A rolling engine crane stands at the back on two casters that can be set wider or narrower, and this part carries one of them. It slides in a steel tube with a 62 x 62 mm bore whose mouth lies 385 mm from the crane's middle. An M10 screw, 330 mm from the middle, reaches 8 mm into the bore from the side and must hold the caster's centre at 438, 473 or 553 mm. The caster's top plate is 100 x 58 mm, with M8 bolts on 76 x 32 mm centres, and needs a flat seat. The wheel pushes up with 7.2 kN, up to 30 mm outside the caster's centre. Make 4,000 a year, for damp floors and frequent sliding.

Set widest, the wheel pushes 198 mm outside the mouth. A 60 x 60 x 3 box tube in S355 then bears 7.2 kN x 198 mm / 11,700 mm³ = 122 MPa, and slides with 1 mm on each side.

It is 350 mm long. The outer end passes the caster's centre by 52 mm, just beyond the plate, and the inner end still sits 130 mm inside the mouth at the widest setting.

Three 12.5 mm cross holes lie 108, 143 and 223 mm inward of the caster's centre, one for each setting. The screw's tip passes through the 3 mm wall, so it locks by shape and not by friction alone. Four 9 mm holes go through the bottom wall only, and the nuts are put in from the open end.

The tube is sawn, drilled in a jig and zinc plated with a black passivate. Paint would scrape off in the bore, and the open ends let the plating bath drain.

CAD program (CadQuery, mm):

```python
"""Outrigger."""

import cadquery as cq

OUTRIGGER_TUBE = (60, 60, 3)
CORNER = 2  # outside corner radius, in walls
M8_HOLE = 9
DECK = 195
LOCK_Y = 330
LOCK_HOLE = 12.5
OUTRIGGER_END, OUTRIGGER_LENGTH, REAR_CASTER = 525, 350, 473
OUTRIGGER_SETTINGS = (-35, 0, 80)  # the lock bolt's tip enters a hole at each; the last leaves 130 in the rear tube
CASTER_HOLES = [(x, y) for x in (-38, 38) for y in (-16, 16)]


def box_tube(section, start, end, across=()):
    """A box tube along x, with holes (x, z, d) across it."""
    width, depth, wall = section
    profile = cq.Workplane("YZ", origin=(start, 0, 0))
    outside = profile.rect(width, depth).extrude(end - start).edges("|X").fillet(CORNER * wall)
    inside = (
        profile.rect(width - 2 * wall, depth - 2 * wall)
        .extrude(end - start)
        .edges("|X")
        .fillet((CORNER - 1) * wall)
    )
    tube = outside.cut(inside)
    for x, z, d in across:
        tube = tube.cut(cq.Workplane("XZ").center(x, z).circle(d / 2).extrude(width, both=True))
    return tube


def with_caster_holes(tube, at):
    """Four bolt holes in the bottom wall."""
    holes = (
        cq.Workplane("XY")
        .pushPoints([(at + x, y) for x, y in CASTER_HOLES])
        .circle(M8_HOLE / 2)
        .extrude(-DECK)
    )
    return tube.cut(holes)


locks = [(LOCK_Y - out, 0, LOCK_HOLE) for out in OUTRIGGER_SETTINGS]

result = with_caster_holes(box_tube(OUTRIGGER_TUBE, OUTRIGGER_END - OUTRIGGER_LENGTH, OUTRIGGER_END, across=locks), REAR_CASTER)
```
